This body carries the shaft of an optical encoder and centres it on a motor, in a 30 mm H7 bore with three M3 threads at 31.5 mm radius (30, 150, 270°). Measured rearward from that seat, two 10 x 19 x 5 bearings with a 0.3 mm shim between them start at 3 mm; a 12 mm coupling turns ahead of them. A dust ring, 54 mm outside, seats at 13 mm with M2.5 screws at 24 mm radius (0, 120, 240°) that reach 4.4 mm in, and a 1.6 mm detector board, within x -7 to 16, y -24 to -11 and a radius of 24.6 mm from the axis, its corners rounded to 1.6 mm, has its top at 14.2 mm. Leads circle outside 31 mm radius from 11 mm rearward. The unit runs near 100 °C; 3,000 a year.

The bearing bore sets the axis of the encoder's shaft, and the pilot ties it to the motor's. Any offset between the two makes the coupling slide to and fro at every turn, which wears it and disturbs the reading, so that bore must agree with the pilot to 0.02 mm. Turned 6061-T6 gives this directly, and nearly every feature is round; a casting would need the same cuts plus a die.

The pilot is 2.5 mm long. A 72 mm flange, 3 mm thick, takes the M3 screws, and the body behind it is 56 mm, which leaves the screw heads reachable from the rear and clears the leads.

The bearing bore is 19.02 mm, a light clearance for bonding the outer rings. It ends on a 1.5 mm shoulder, inside which a 16 mm throat clears the coupling.

At the rear a rim 1 mm high centres the dust ring. The M2.5 threads are 5.5 mm deep. A pocket sunk 0.4 mm, with 0.2 mm play round the board, locates the detector and sets its height.

CAD program (build123d, mm):

```python
"""Encoder housing."""

import math
from build123d import *

LEAD_IN = 0.5
CLEAR = {2.5: 2.9, 3: 3.4, 4: 4.5, 6: 6.6}
PITCH = {2.5: 0.45, 3: 0.5, 4: 0.7, 6: 1.0, 8: 1.25}
ENCODER_BEARING = (10, 19, 5)
ENCODER_PILOT_D, ENCODER_PILOT_L = 30, 2.5
ENCODER_FLANGE_D, ENCODER_FLANGE_T, ENCODER_BODY_D, ENCODER_L = 72, 3, 56, 13
ENCODER_SCREW_R = 31.5
ENCODER_SCREW_ANGLES = (30, 150, 270)
ENCODER_THROAT_D = 16
RING_D = 54
RING_REGISTER = 1
BOARD_SCREW_R = 24
BOARD_SCREW_ANGLES = (0, 120, 240)
DETECTOR_BOX, DETECTOR_R, DETECTOR_SINK = (-7, 16, -24, -11), 24.6, 0.4  # x from, to; y from, to


def polar(r, angle):
    return (r * math.cos(math.radians(angle)), r * math.sin(math.radians(angle)))


def ring_of(r, angles):
    return [polar(r, a) for a in angles]


def half_section(points):
    """A sketch to revolve about z, from (radius, z) points."""
    with BuildSketch(Plane.XZ) as sketch:
        Polygon(*points, align=None)
    return sketch.sketch


def disc(d, z=0, at=(0, 0), bore=0):
    with BuildSketch(Plane.XY.offset(z)) as sketch:
        with Locations(*(at if isinstance(at, list) else [at])):
            Circle(d / 2)
            if bore:
                Circle(bore / 2, mode=Mode.SUBTRACT)
    return sketch.sketch


def tap_depths(d, thread):
    """Depth of the full thread and of the drilled hole under it."""
    return thread, thread + 1.6 * PITCH[d]


def blind_holes(d, thread, plane, spots):
    """Tapped blind holes as solids, with the drill's point."""
    core, (_, drilled) = (d - PITCH[d]) / 2, tap_depths(d, thread)
    with BuildPart() as hole:
        revolve(half_section([(0, 0), (d / 2, 0), (d / 2, -thread), (core, -thread), (core, -drilled), (0, -drilled - 0.6 * core)]), Axis.Z)
    return [plane.location * Pos(*spot) * hole.part for spot in spots]


ENCODER_SCREWS = ring_of(ENCODER_SCREW_R, ENCODER_SCREW_ANGLES)
BOARD_SCREWS = ring_of(BOARD_SCREW_R, BOARD_SCREW_ANGLES)
BOARD_THREAD = 5.5
ENCODER_TOP = ENCODER_L + RING_REGISTER
ENCODER_PILOT = [(ENCODER_PILOT_D / 2 - LEAD_IN, -ENCODER_PILOT_L), (ENCODER_PILOT_D / 2 - 0.01, LEAD_IN - ENCODER_PILOT_L), (ENCODER_PILOT_D / 2 - 0.01, 0), (ENCODER_FLANGE_D / 2 - 0.3, 0), (ENCODER_FLANGE_D / 2, 0.3)]
ENCODER_BODY = [(ENCODER_BODY_D / 2, ENCODER_TOP), (ENCODER_BODY_D / 2, ENCODER_FLANGE_T), (ENCODER_FLANGE_D / 2, ENCODER_FLANGE_T)]
Z_ENCODER_BEARINGS = ENCODER_L - 2 * ENCODER_BEARING[2]
ENCODER_BORE = [(RING_D / 2 + 0.1, ENCODER_TOP), (RING_D / 2 + 0.1, ENCODER_L), (ENCODER_BEARING[1] / 2 + 0.3, ENCODER_L), (ENCODER_BEARING[1] / 2 + 0.01, ENCODER_L - 0.3),
                (ENCODER_BEARING[1] / 2 + 0.01, Z_ENCODER_BEARINGS), (ENCODER_THROAT_D / 2, Z_ENCODER_BEARINGS), (ENCODER_THROAT_D / 2, -ENCODER_PILOT_L)]


def detector_outline(grow=0.0, z=0.0):
    x0, x1, y0, y1 = DETECTOR_BOX
    with BuildSketch(Plane.XY.offset(z)) as outline:
        with Locations(((x0 + x1) / 2, (y0 + y1) / 2)):
            Rectangle(x1 - x0 + 2 * grow, y1 - y0 + 2 * grow)
        Circle(DETECTOR_R + grow, mode=Mode.INTERSECT)
        fillet(outline.vertices(), 1.6 + grow)
    return outline.sketch


with BuildPart() as housing:
    revolve(half_section([*ENCODER_PILOT, *ENCODER_BODY[::-1], *ENCODER_BORE]), Axis.Z)
    extrude(disc(CLEAR[3], 0, ENCODER_SCREWS), ENCODER_FLANGE_T, mode=Mode.SUBTRACT)
    add(blind_holes(2.5, BOARD_THREAD, Plane.XY.offset(ENCODER_L), BOARD_SCREWS), mode=Mode.SUBTRACT)
    extrude(detector_outline(0.2, ENCODER_L), -DETECTOR_SINK, mode=Mode.SUBTRACT)

result = housing.part
```
